The uprights of a desktop router's gantry get pushed forwards and backwards by the cut. This part props one upright against the base rail in front of it.

Measured from the inside corner where upright and rail meet at 90 degrees:
- Both bars are 20 mm wide, with a slot for M5 nuts along the middle of each face.
- One M5 x 10 cap screw goes into each bar, 80 mm from the corner. Heads are 8.5 mm across and need a straight path for a hex key. The screw may reach about 5 mm into the slot.
- Another part sits on the upright from 90 mm up.
- In a crash the upright takes 100 N, either way, 90 mm above the rail.
- It may not be wider than the bars.
- 10,000 a year, indoors, in sight of the user.

Taking moments about the corner, the screw on the upright has to hold 100 x 90 / 80 = 113 N, which is 160 N along a 45 degree strut. That is light work for plastic, so I mould it in ABS.

The strut is about 20 mm deep, and the line between the two screws runs almost down its middle, so it is pushed and pulled with hardly any bending. Its two chords are 3.8 mm thick and 20 mm wide: 160 / (2 x 3.8 x 20) is about 1 MPa. Between them, 3 mm ribs and a 2.5 mm central web replace a solid block, which would sink as it cooled.

Each foot runs from 67 to 88 mm, just short of the part above. The floor under each screw is 5 mm, so an M5 x 10 reaches 5 mm into the slot. A 9.5 mm pocket gives the head and key a straight way in, and four small core-outs round each screw thin the foot.

The model, in CadQuery:

```python
"""Brace. Its two feet lie on x = 0 and y = 0."""

import math
import cadquery as cq

BAR = 20
M5_CLEAR = 5.5
M5_POCKET = 9.5
DRAFT = 1
WALL = 3
BRACE_LEG = 88
BRACE_HEEL = 67
BRACE_TOE = 7
BRACE_SCREW_AT = 80
BRACE_FLOOR = 5
BRACE_CHORD = 3.8
BRACE_RIB_FIRST = 11
BRACE_RIB_PITCH = 17
BRACE_RIBS = 4
BRACE_WEB = 2.5
BRACE_CORES = (9, 13)  # pitch of four core-outs round each screw
X, Y, Z = cq.Vector(1, 0, 0), cq.Vector(0, 1, 0), cq.Vector(0, 0, 1)


def tan(degrees):
    return math.tan(math.radians(degrees))


def cored(d, depth, angle=DRAFT):
    """A moulded hole from z = 0 along +z, d across at its far end."""
    return cq.Solid.makeCone(d / 2 + depth * tan(angle), d / 2, depth)


def lattice_windows():
    """The triangles between the brace's chords and its stair of ribs."""
    inner, outer = BRACE_HEEL + BRACE_CHORD * math.sqrt(2), BRACE_LEG + BRACE_TOE - BRACE_CHORD * math.sqrt(2)
    ribs = [BRACE_RIB_FIRST + k * BRACE_RIB_PITCH for k in range(BRACE_RIBS + 1)]
    over, under = outer - ribs[0] - ribs[-2] - WALL, ribs[0] + ribs[-1] - WALL - inner
    size = BRACE_SCREW_AT - M5_POCKET / 2 - 2 - WALL
    return (
        cq.Sketch()
        .push([(u + WALL / 2, w + WALL / 2) for u, w in zip(ribs, ribs[-2::-1])])
        .polygon([(0, 0), (over, 0), (0, over), (0, 0)])
        .reset()
        .push([(u - WALL / 2, w - WALL / 2) for u, w in zip(ribs, reversed(ribs))])
        .polygon([(0, 0), (-under, 0), (0, -under), (0, 0)])
        .reset()
        .push([(WALL + size / 2, WALL + size / 2)])
        .rect(size, size, mode="i")
        .reset()
        .vertices()
        .fillet(0.6)
        .reset()
    )


windows = (
    cq.Workplane(cq.Plane((0, 0, BAR / 2), Y, -Z))
    .placeSketch(lattice_windows())
    .extrude((BAR - BRACE_WEB) / 2, combine=False, taper=DRAFT)
)

brace = (
    cq.Workplane("XY")
    .polyline([(BRACE_HEEL + 1, -1), (BRACE_LEG, -1), (BRACE_LEG, BRACE_TOE), (BRACE_TOE, BRACE_LEG), (-1, BRACE_LEG), (-1, BRACE_HEEL + 1)])
    .close()
    .extrude(BAR / 2, taper=DRAFT)
    .intersect(cq.Workplane("XY").box(BRACE_LEG + 1, BRACE_LEG + 1, BAR, centered=(False, False, True)))
    .cut(windows)
    .mirror("XY", union=True)
)

for foot in (cq.Plane((BRACE_SCREW_AT, 0, 0), X, Y), cq.Plane((0, BRACE_SCREW_AT, 0), Y, X)):
    cores = (
        cq.Workplane(foot)
        .rarray(*BRACE_CORES, 2, 2)
        .eachpoint(lambda loc: cored(WALL, BRACE_FLOOR).moved(loc), True)
    )
    pocket_top = foot.location * cq.Location((0, 0, BAR + BRACE_FLOOR), (180, 0, 0))
    brace = (
        brace.cut(cq.Workplane(obj=cored(M5_CLEAR, BRACE_FLOOR).moved(foot.location)))
        .cut(cores)
        .cut(cq.Workplane(obj=cored(M5_POCKET, BAR).moved(pocket_top)))
    )

result = brace
```
